On the rear wall of an outdoor robot, this part holds two charging contacts, insulated from the aluminium and sealed against rain. The contacts sit 56 mm apart on a level line; each has a 26 mm head, a 12 mm shank and, 3 to 5 mm behind the head, a groove with a floor of 9.7 mm for an O-ring of 1.5 mm cord. Behind lies a sponge gasket, to be squeezed evenly from 1.5 to 1 mm on the 4 mm wall, which has a 28 mm hole round each contact. The dock brings 36 V and 15 A and presses on each contact with 20 N; 200 robots are built a year.

Acetal insulates and takes up little water. At 200 a year a mould isn't worth having, so I laser-cut the outline from 8 mm sheet, then drill it on a jig. The 8 mm hold the whole O-ring groove, with 3 mm of bore behind it.

The bores are 12.1 mm. They squeeze the 1.5 mm cord to 1.2, or by 20%, and a 0.8 mm chamfer at the front leads the ring in.

The plate is 132 x 40 mm. Three countersunk M4 hold it, one near each end and one midway, because with the end screws alone the sponge could bow it between the contacts. Their heads lie flush, where no dock pad can catch, and the middle one stays 10.5 mm from either live head.

The part in OpenSCAD (millimetres):

```openscad
// Charge block.

$fn = 96;

CHARGE_T = 8;
CHARGE_SIZE = [132, 40];
CORNER_R = 6;
CONTACT_X = 28;
CONTACT_HOLE = 12.1;
CONTACT_LEAD_IN = 0.8;
CLEAR = 4.5;  // M4
CSK = 8.96;
CONTACTS = [-CONTACT_X, CONTACT_X];
CHARGE_SCREWS = [-56, 0, 56];
eps = 0.01;


module plate(size, r, thickness) {
    linear_extrude(thickness)
        offset(r = r)
            square([size.x - 2 * r, size.y - 2 * r], center = true);
}


// A hole that goes in along -z, with a 45 degree chamfer at its mouth.
module bore(d, deep, chamfer) {
    rotate_extrude()
        polygon([
            [0, -deep - eps],
            [d / 2, -deep - eps],
            [d / 2, -chamfer],
            [d / 2 + chamfer + eps, eps],
            [0, eps]
        ]);
}


difference() {
    plate(CHARGE_SIZE, CORNER_R, CHARGE_T);

    for (x = CONTACTS)
        translate([x, 0, CHARGE_T])
            bore(CONTACT_HOLE, CHARGE_T, CONTACT_LEAD_IN);

    for (x = CHARGE_SCREWS)
        translate([x, 0, CHARGE_T])
            bore(CLEAR, CHARGE_T, (CSK - CLEAR) / 2);
}
```
